- This arm carries a drive wheel's gearmotor and, at its front, a castor. It pivots on the chassis, so that both keep to an uneven floor.
- Datum: the wheel axle, at the reducer's flange face; x forward, z up.
- Reducer: flange Ø118 on the inboard side, spigot Ø90 passing outboard, eight M5 threads on Ø105, the first 22.5° from the x axis.
- Pivot: x 160, z −25. Two flanged dry bushes, 25 × 28, 10 mm long under a 1.5 mm flange.
- Castor carrier: a steel plate lying at z 20, with 9 mm holes at x 170, 205 and 240, 15 mm outboard of the datum. The castor's axis is at x 305, 10 mm inboard of the datum.
- Stop: an upright Ø14 sleeve at x −100, 15 mm outboard of the datum, with Ø26 rubber buffers whose faces stand at z 14 and z −34.
- Swing: 2.9° each way.
- Loads: 1,370 N up at the tyre, 68 mm outboard of the datum; 1,510 N up at the castor.
- Room outboard of the datum: 41 mm.
- 600 a year, half of them for each side.

Everything hangs on one flat plate, so I mill it from 30 mm 6061: a plasma-cut blank, milled round and bored in one holding so that the reducer's seat and the pivot stay true to each other.

The thickness serves the bushes. The wheel pulls 53 mm outboard of the plate's middle and the castor 25 inboard, which leaves a tilting moment of 73 − 38 = 35 N m. The bushes' centres lie 20 mm apart, so the worse one sees 1,780 + 1,440 N on 25 × 10 mm, about 13 MPa.

Bending is mild. At the pivot 1,370 N × 160 mm = 219 N m give about 15 MPa beside the bore.

The boss is R62, just larger than the reducer's flange. The nose's top is flat at z 20 and takes three M8 threads, 20 mm deep, for the castor carrier. The tail is 20 mm deep and so leaves 14 mm to either buffer. Its 18 mm hole clears the sleeve by 2 mm a side, as the tail shifts about 1.6 mm over the swing.

The part in CadQuery (millimetres):

```python
"""Rocker, drawn flat: the origin is on the wheel axle, x forward, y up (the brief's z), and z runs through the plate.

Both faces are alike, so one piece serves either side; z = 0 is the reducer's flange face on the right arm, the outboard face on the left.
"""

import math
import cadquery as cq

CASTOR_H = 110
WHEEL_D = 180
AXLE_Z = WHEEL_D / 2
ROCKER_T = 30
ROCKER_BOSS = 62
ROCKER_EYE = 24
ROCKER_TAIL = 122
ROCKER_NOSE = 254
NOSE_H = 30
PIVOT_X = 160
PIVOT_Z = 65
PIVOT_BUSH = (25, 28, 11.5, 35, 1.5)
SEAT_SCREWS = (170, 205, 240)
GEAR_PILOT = 90
GEAR_PCD = 105
STOP_X = -100
TAIL_T = 20
TAIL_HOLE = 18
CLEAR = {3: 3.4, 4: 4.5, 5: 5.5, 6: 6.6, 8: 9, 10: 11}
PITCH = {3: 0.5, 4: 0.7, 5: 0.8, 6: 1, 8: 1.25, 10: 1.5}


def polar(r, angle, centre=(0, 0)):
    return (centre[0] + r * math.cos(math.radians(angle)), centre[1] + r * math.sin(math.radians(angle)))


def bearing_of(a, b):
    return math.degrees(math.atan2(b[1] - a[1], b[0] - a[0]))


ROCKER_PIVOT, ROCKER_TOP = (PIVOT_X, PIVOT_Z - AXLE_Z), CASTOR_H - AXLE_Z


def rocker_body():
    """Two round ends, joined by their tangents, with the nose ahead and the tail behind."""
    axis = bearing_of((0, 0), ROCKER_PIVOT)
    lean = math.degrees(math.acos((ROCKER_BOSS - ROCKER_EYE) / math.hypot(*ROCKER_PIVOT)))
    upper, lower = axis + lean, axis - lean
    toe = (ROCKER_NOSE, ROCKER_TOP - NOSE_H)
    chin = bearing_of(ROCKER_PIVOT, toe) - math.degrees(math.acos(ROCKER_EYE / math.dist(ROCKER_PIVOT, toe)))
    # where the upper tangent meets the top of the nose
    neck_x = (ROCKER_BOSS - ROCKER_TOP * math.sin(math.radians(upper))) / math.cos(math.radians(upper))

    tail = (
        cq.Workplane("XY")
        .polyline([(0, 0), (-ROCKER_TAIL, 0), (-ROCKER_TAIL, -TAIL_T), (-82, -TAIL_T), (-40, -44), (0, -44)])
        .close()
        .extrude(ROCKER_T)
    )
    return (
        cq.Workplane("XY")
        .moveTo(*polar(ROCKER_BOSS, upper))
        .threePointArc(polar(ROCKER_BOSS, axis + 180), polar(ROCKER_BOSS, lower))
        .lineTo(*polar(ROCKER_EYE, lower, ROCKER_PIVOT))
        .threePointArc(polar(ROCKER_EYE, (lower + chin) / 2, ROCKER_PIVOT), polar(ROCKER_EYE, chin, ROCKER_PIVOT))
        .lineTo(*toe)
        .lineTo(ROCKER_NOSE, ROCKER_TOP)
        .lineTo(neck_x, ROCKER_TOP)
        .close()
        .extrude(ROCKER_T)
        .union(tail)
        .edges("|Z")
        .filter(
            lambda e: -ROCKER_TAIL + 1 < e.Center().x < -30
            or e.Center().x < PIVOT_X and abs(e.Center().y - ROCKER_TOP) < 1e-3
        )
        .fillet(9)
    )


# Fitted through holes with a lead-in at both faces.
part = (
    rocker_body()
    .faces(">Z")
    .workplane(origin=(0, 0, 0))
    .hole(GEAR_PILOT)
    .faces(">Z")
    .workplane(origin=(0, 0, 0))
    .pushPoints([ROCKER_PIVOT])
    .hole(PIVOT_BUSH[1])
    .edges("%CIRCLE")
    .filter(lambda e: e.IsClosed())
    .chamfer(0.5)
)

part = (
    part.faces(">Z")
    .workplane(origin=(0, 0, 0))
    .polarArray(GEAR_PCD / 2, 22.5, 360, 8)
    .hole(CLEAR[5])
)

tail_hole = (
    cq.Workplane("XZ", origin=(STOP_X, -TAIL_T / 2, ROCKER_T / 2))
    .circle(TAIL_HOLE / 2)
    .extrude(TAIL_T, both=True)
)

seat_points = [(x, 0) for x in SEAT_SCREWS]
seat_taps = (
    cq.Workplane("XZ", origin=(0, ROCKER_TOP, ROCKER_T / 2))
    .pushPoints(seat_points)
    .circle(8 / 2)
    .extrude(20)
    .pushPoints(seat_points)
    .circle((8 - PITCH[8]) / 2)
    .extrude(20 + 3 * PITCH[8])
)

result = part.cut(tail_hole).cut(seat_taps)
```
